Back and two long sides of an overhead busway plug-in unit, this piece carries 17 × 9.81 + 150 = 317 N into four hangers on its back; 1,500 a year, dry indoors. With x from the line end, y up from the centre line and z from the duct's face, stab collars pass through the back within x 12 to 72, y −26 to 51; M5 clinch nuts sit at (49, ±92), M5 studs at (135, ±10), (363, −12) and (363, −66), an M6 earth stud at (395, 104); three holes match those in the stab insulator, 5.5 mm at (90.5, 67.5) and (90.5, 49.5) and 9 mm at (112.5, 58.5); the breaker fills x 86 to 340, y ±57, and its bail sweeps to z 199. A 2 in conduit fitting leaves the upper side at x 444, z 78, and opposite it the fitter picks 1 1/4 to 2 in, but no shop tool shears nested rings.

The unit is lifted overhead, so weight decides the sheet. The blank is about 0.64 × 0.49 = 0.31 m², and 2 mm steel instead of 1.52 mm would add 0.31 × 0.48 × 7.85 = 1.2 kg to a unit that may weigh 17 kg. DC01 is laser-cut, folded on the brake at an inside radius of one thickness, and powder coated after welding.

The 490 mm length leaves 150 mm beyond the breaker for cables, the 244 mm width leaves 63 mm on each side of it, and the 200 mm sides just clear the bail. A 68 × 84 mm window clears the stab collars by at least 3 mm.

The upper side has a plain 63 mm opening. The lower side has knockouts of 44, 50 and 63 mm, and a 75 mm ring beyond the sizes asked, all made as 0.4 mm laser slits because they cannot be sheared. From the inside out, their ties total 2.4, 4.8, 6.9 and 9 mm, so each disc breaks out before the ring around it. A laser slit does not grip the 44 mm disc as a sheared edge would, so its ties alone hold it. On a single tie of 2.5 mm, with DC01 yielding at 280 MPa at most, 2.5 × 1.52² / 4 × 280 / 43 = 9 N at the disc's far edge would fold it in and leave a 44 mm hole into a live box. This disc therefore has three ties of 0.8 mm, which leave no edge free to swing. Even where DC01 yields at only 140 MPa, a tie shears only at 0.8 × 1.52 × 140 / √3 = 98 N, but the 2.6 mm ring around the disc gives way sooner. The worst push, right at one tie, bends this ring midway between its own ties, which stand 60° to either side, at about 3 × 2.6 × 1.52² / 4 × 140 / (21.8 × sin 60°) = 33 N. In the same steel the single tie would fold at 5 N.

The part in build123d (millimetres):

```python
"""Body."""

from build123d import *

SHEET = 1.52
CUT = Mode.SUBTRACT
SIDES = (1, -1)
LENGTH = 490
WIDTH = 244
DEPTH = 200
KNOCKOUT_X, KNOCKOUT_Z, KNOCKOUTS = 444, 78, (75, 63, 50, 44)  # trade conduit 2 1/2, 2, 1 1/2 and 1 1/4 in
SLIT, SLIT_END = 0.4, 1.2  # no punch here shears one ring inside another: they are hairline cuts, under 0.3 once painted
TIES = [(3, 3), (3, 2.3), (3, 1.6), (3, 0.8)]  # number and width for each ring: staggered, and weaker toward the middle
EARTH_STUD = (395, 104)
PANEL_SCREWS, PANEL_STUDS = [(49, 92), (49, -92)], [(135, 10), (135, -10)]  # flush studs where the back lies on the duct
PANEL_HOLES = [(90.5, 67.5, 5.5), (90.5, 49.5, 5.5), (112.5, 58.5, 9)]
NEUTRAL_Y = -39
MOUNT_X = 363
MOUNT_SPAN = 54
WALL_STUDS = PANEL_STUDS + [(MOUNT_X, NEUTRAL_Y + s * MOUNT_SPAN / 2) for s in SIDES]


def block(xs, ys, z0, z1, mode=Mode.ADD, taper=0, r=0):
    """A rectangle at z0, drawn to z1."""
    with BuildSketch(Plane.XY.offset(z0)) as plan:
        with Locations((sum(xs) / 2, sum(ys) / 2)):
            Rectangle(abs(xs[1] - xs[0]), abs(ys[1] - ys[0]))
        if r:
            fillet(plan.vertices(), r)
    extrude(plan.sketch, z1 - z0, taper=taper, mode=mode)


def rounds(points, d, z0, z1, mode=Mode.ADD, taper=0, plane=Plane.XY):
    """Circles at z0 above a plane, drawn to z1."""
    with BuildSketch(plane.offset(z0)) as plan:
        with Locations(*points):
            Circle(d / 2)
    extrude(plan.sketch, z1 - z0, taper=taper, mode=mode)


def holes(points, d, plane=Plane.XY):
    rounds(points, d, -LENGTH, LENGTH, CUT, plane=plane)


def bent(path, t, width, plane=Plane.XZ, r=None):
    """Sheet bent along its middle line; the inside radius is one thickness unless given."""
    with BuildSketch(plane) as section:
        for side in (Side.LEFT, Side.RIGHT):
            with BuildLine():
                FilletPolyline(*path, radius=(r or t) + t / 2)
                offset(amount=t / 2, side=side)
            make_face()
    extrude(section.sketch, width / 2, both=True)


def knockout(plane, at):
    """Each slit runs between two small holes, which neck its ties so that they break cleanly."""
    for n, (d, (ties, width)) in enumerate(zip(KNOCKOUTS, TIES)):
        with BuildSketch(plane) as slits, Locations(at):
            Circle(d / 2)
            Circle(d / 2 - SLIT, mode=CUT)
            with PolarLocations((d - SLIT) / 2, ties, 45 + 60 * n):
                Rectangle(2 * SLIT_END, width + SLIT_END, mode=CUT)
                with GridLocations(0, width + SLIT_END, 1, 2):
                    Circle(SLIT_END / 2)
        extrude(slits.sketch, 2 * SHEET, both=True, mode=CUT)


y, z = (WIDTH - SHEET) / 2, SHEET / 2
with BuildPart() as body:
    bent([(-y, DEPTH), (-y, z), (y, z), (y, DEPTH)], SHEET, LENGTH, Plane.YZ.offset(LENGTH / 2))
    knockout(Plane.XZ.offset(y), (KNOCKOUT_X, KNOCKOUT_Z))
    rounds([(KNOCKOUT_X, KNOCKOUT_Z)], KNOCKOUTS[1], 0, -WIDTH, CUT, plane=Plane.XZ)
    block((8, 76), (-30, 54), 0, SHEET, CUT, r=4)  # window for the stabs
    holes(PANEL_SCREWS, 6.4)
    holes(WALL_STUDS, 5)
    holes([EARTH_STUD], 6)
    for x, y, d in PANEL_HOLES:
        holes([(x, y)], d)

result = body.part
```
